Each digit of a prosthetic hand climbs round a fixed toothed piece, 2,500 a year, by a hardened steel worm with one right-hand start, module 0.6, 7 mm pitch and 8.2 mm outer diameter, 20° pressure angle and a thread 0.72 mm thick, at 11 mm from the knuckle axis. Seen from that axis the worm moves from 20° to 110° above the rearward direction; a 3 mm spindle is pressed in on the axis, the cheeks of the moving bracket stand 4.04 mm apart, its motor leaves 9 mm of radius, and a 4 mm slot in the block below and behind holds the piece with an M1.6 cross screw 7.2 mm back and 5.6 mm down. The piece bears on the slot's floor, 6.2 mm down; from 10.5 mm back forward the slot is open through the block's underside, 9 mm down. Behind the teeth, the room down to 3 mm below the axis belongs to the worm and its bracket. A doubled 0.8 mm cord is hitched to it at 6.5 mm radius, 31° above forward, and swings there by 98°; the worst load is a standing 3.96 N m, in grease.

The worm uses only 90°, so a sector of nine gaps is enough, and the rest becomes a tail for the block's slot. At 7.5 mm pitch radius, 3.96 N m make 528 N. Straight teeth would meet the worm almost at a point. These are throated and rise to 8.5 mm at both rims, so two or three bear across the width.

The worm's thread is thin, which lets the bronze teeth be thicker. Drawn aluminium bronze is strong enough and runs well against hard steel.

The blank is milled. A hob lying along the worm's place would cut into the tail, so each gap is thread-milled with a small cutter.

The sector is 3.98 mm thick and keeps 0.03 mm a side between the cheeks, which holds the worm in the middle of the throat. The cord's eye is 1.6 mm, recessed 0.8 mm on both sides, with chamfered edges, because the hitch would otherwise drag over sharp corners as it swings.

The part in CadQuery (millimetres):

```python
"""Worm wheel. Of drawn CuAl10Ni5Fe4 R740. Its throated teeth wrap the worm, and two or three at a time bear on it across their width."""

import math
import cadquery as cq

OPEN = 20
MODULE, WHEEL_TEETH, PRESSURE, BACKLASH = 0.6, 25, 20, 0.02
WORM_PITCH_D = 7
WORM_D = WORM_PITCH_D + 2 * MODULE
LEAD = math.pi * MODULE
WHEEL_PITCH_R = MODULE * WHEEL_TEETH / 2
WORM_X = -WHEEL_PITCH_R - WORM_PITCH_D / 2
WHEEL_R, WHEEL_W, HUB_R, SECTOR = WHEEL_PITCH_R + MODULE, 4, 3, (15, 196)
RIM_R, THROAT_R = 8.5, 3  # the teeth rise to the rim on both sides of the throat
ROOT_W, ROOT_CLEARANCE, CROWNING = 0.4, 0.2 * MODULE, 0.005  # crowning keeps the load off the teeth's ends
TOOTH_SHIFT = 0.2  # what the bronze teeth gain in thickness from the hard worm's thread
GAP_ANGLES = [180 - OPEN - k * 360 / WHEEL_TEETH for k in range(-1, 8)]
RIM_END, THROAT_END = 180, 186  # between these angles the rim runs out toward the tail
ANCHOR_R, ANCHOR_ANGLE, ANCHOR_D, ANCHOR_RELIEF_R, ANCHOR_RELIEF = 6.5, 31, 1.6, 1.9, 0.8  # tendon eye
ANCHOR_RIM, ANCHOR_EDGE, ANCHOR_RUN_OUT = WHEEL_R - ANCHOR_R, 0.3, 1.2  # the tendon's hitch swings round the eye's chamfered rim
SPINDLE_D = 3
PRESS = 0.02
LEAD_IN = 0.2
BLOCK_CROWN = -9
POCKET_FLOOR = -3
SEAT_X = -10.5
HEEL_X = -14.5
HEEL_Z = -6.2
CROSS_SCREW = (-7.2, -5.6)


def polar(r, angle):
    return r * math.cos(math.radians(angle)), r * math.sin(math.radians(angle))


def tan(angle):
    return math.tan(math.radians(angle))


def lead_in(d, at, way, size=LEAD_IN):
    """A chamfer at the mouth of a hole."""
    return cq.Solid.makeCone(d / 2 + size, d / 2 - 0.3, size + 0.3, cq.Vector(*at), cq.Vector(*way))


def anchor_rim(y):
    """The edge round the tendon's eye, in the plane y."""
    start = SECTOR[0] + math.degrees(math.asin(ANCHOR_RIM / ANCHOR_R))
    end = SECTOR[0] - 90
    x, z = polar(ANCHOR_R, start)
    first, middle, last = [
        (x + u, z + v) for u, v in (polar(ANCHOR_RIM, a) for a in (start, (start + end) / 2, end))
    ]
    run_out = polar(ANCHOR_RUN_OUT, SECTOR[0] + 180)
    return (
        cq.Workplane("XZ", origin=(0, y, 0))
        .moveTo(*first)
        .threePointArc(middle, last)
        .lineTo(last[0] + run_out[0], last[1] + run_out[1])
        .wire()
        .val()
    )


def wheel_blank():
    """The sector before its teeth are cut, with the tail that the block clamps and the eye for the tendon."""
    top, bottom = POCKET_FLOOR - 0.1, BLOCK_CROWN + 0.3
    neck = (-math.sqrt(WHEEL_R ** 2 - top ** 2), top)
    half = WHEEL_W / 2 - 0.01
    wheel = (
        cq.Workplane("XZ")
        .moveTo(*polar(WHEEL_R, SECTOR[0]))
        .threePointArc((0, WHEEL_R), neck)
        .lineTo(HEEL_X, top)
        .lineTo(HEEL_X, HEEL_Z)
        .lineTo(SEAT_X, HEEL_Z)
        .lineTo(SEAT_X, bottom)
        .lineTo(-7, bottom)
        .lineTo(*polar(HUB_R, -56))
        .threePointArc((HUB_R, 0), polar(HUB_R, SECTOR[0]))
        .close()
        .extrude(half, both=True)
    )
    for (x, z), radius in (
        (neck, 0.8),
        (polar(HUB_R, SECTOR[0]), 0.8),
        (polar(WHEEL_R, SECTOR[0]), ANCHOR_RIM),
    ):
        wheel = wheel.edges(cq.selectors.NearestToPointSelector((x, 0, z))).fillet(radius)

    rim = (
        cq.Workplane("XZ")
        .moveTo(0, 0)
        .lineTo(*polar(RIM_R, GAP_ANGLES[-1]))
        .threePointArc(polar(RIM_R, (GAP_ANGLES[-1] + RIM_END) / 2), polar(RIM_R, RIM_END))
        .lineTo(*polar(WHEEL_R, THROAT_END))
        .close()
        .extrude(half, both=True)
    )
    wheel = wheel.union(rim)

    eye = polar(ANCHOR_R, ANCHOR_ANGLE)
    for d, at in (
        (1.7, (SEAT_X - 0.5, HEEL_Z - 0.5)),
        (SPINDLE_D - PRESS, (0, 0)),
        (1.65, CROSS_SCREW),
        (ANCHOR_D, eye),
    ):
        wheel = wheel.cut(cq.Workplane("XZ").moveTo(*at).circle(d / 2).extrude(WHEEL_W, both=True))

    for s in (-1, 1):
        floor = s * (WHEEL_W / 2 - ANCHOR_RELIEF)
        depth = floor - s * WHEEL_W
        relief = (
            cq.Workplane("XZ", origin=(0, floor, 0))
            .moveTo(*eye)
            .circle(ANCHOR_RELIEF_R)
            .extrude(depth)
        )
        slot = (
            cq.Workplane("XZ", origin=(0, floor, 0))
            .moveTo(eye[0] - ANCHOR_RELIEF_R, 0)
            .rect(WHEEL_R - eye[0] + ANCHOR_RELIEF_R, eye[1], centered=False)
            .extrude(depth)
        )
        edge = anchor_rim(floor)
        chamfer = (
            cq.Workplane(cq.Plane(edge.startPoint(), (0, 1, 0), edge.tangentAt(0)))
            .polygon(4, 2 * ANCHOR_EDGE)
            .sweep(edge)
        )
        wheel = (
            wheel.cut(relief)
            .cut(slot)
            .cut(cq.Workplane(obj=lead_in(ANCHOR_D, (eye[0], floor, eye[1]), (0, -s, 0), 2 * LEAD_IN)))
            .cut(chamfer)
        )
    return wheel.cut(cq.Workplane(obj=lead_in(SPINDLE_D, (0, WHEEL_W / 2, 0), (0, -1, 0))))


def worm_gap(d):
    """Width of the worm's groove at that diameter."""
    return LEAD / 2 + TOOTH_SHIFT + BACKLASH + (d - WORM_PITCH_D) * tan(PRESSURE)


def wheel_flank(y, side):
    """In the plane y, points of the flank that the worm's thread rolls on, from the working depth to beyond the rim."""
    working, points = math.sqrt((WORM_PITCH_D / 2) ** 2 - y ** 2) + MODULE, []
    play = BACKLASH + CROWNING * (2 * y / WHEEL_W) ** 2
    for k in range(6):
        depth = working + (-WORM_X - RIM_R - working) * k / 5  # under the worm's axis
        r, height = math.hypot(depth, y), -WORM_X - depth
        thread_x = side * ((LEAD - worm_gap(2 * r)) / 2 + play) + LEAD * math.atan2(y, depth) / math.tau
        slope = side * tan(PRESSURE) * depth / r + LEAD * y / r ** 2 / math.tau
        contact_x = (WHEEL_PITCH_R - height) / slope  # here the thread's normal meets the pitch line
        x, z = polar(math.hypot(height, contact_x), math.degrees(math.atan2(height, contact_x) + (contact_x - thread_x) / WHEEL_PITCH_R))
        points.append(cq.Vector(x, y, z))
    return points


def wheel_gap(y):
    """The section in the plane y of a gap that opens toward +z."""
    right, left = wheel_flank(y, 1), wheel_flank(y, -1)
    middle, root = (right[0].x + left[0].x) / 2, -WORM_X - math.sqrt((WORM_D / 2 + ROOT_CLEARANCE) ** 2 - y ** 2)
    root_left = cq.Vector(middle - ROOT_W / 2, y, root)
    root_right = cq.Vector(middle + ROOT_W / 2, y, root)
    return cq.Wire.assembleEdges(
        [
            cq.Edge.makeSpline(right, parameters=list(range(len(right)))),
            cq.Edge.makeLine(right[-1], left[-1]),
            cq.Edge.makeSpline(left[::-1], parameters=list(range(len(left)))),
            cq.Edge.makeLine(left[0], root_left),
            cq.Edge.makeLine(root_left, root_right),
            cq.Edge.makeLine(root_right, right[0]),
        ]
    )


# thread-milled, with a flat root where a worm hob leaves a round one
gap = cq.Workplane(obj=cq.Solid.makeLoft([wheel_gap(k * (WHEEL_W + 0.2) / 6) for k in range(-3, 4)]))

throat = (
    cq.Workplane("XY")
    .moveTo(-WHEEL_R - THROAT_R, 0)
    .circle(THROAT_R)
    .revolve(THROAT_END - GAP_ANGLES[-1], (0, 0, 0), (0, 1, 0))
    .rotate((0, 0, 0), (0, 1, 0), 180 - THROAT_END)
)

wheel = wheel_blank().cut(throat)
for angle in GAP_ANGLES:
    wheel = wheel.cut(gap.rotate((0, 0, 0), (0, 1, 0), 90 - angle))

result = wheel
```
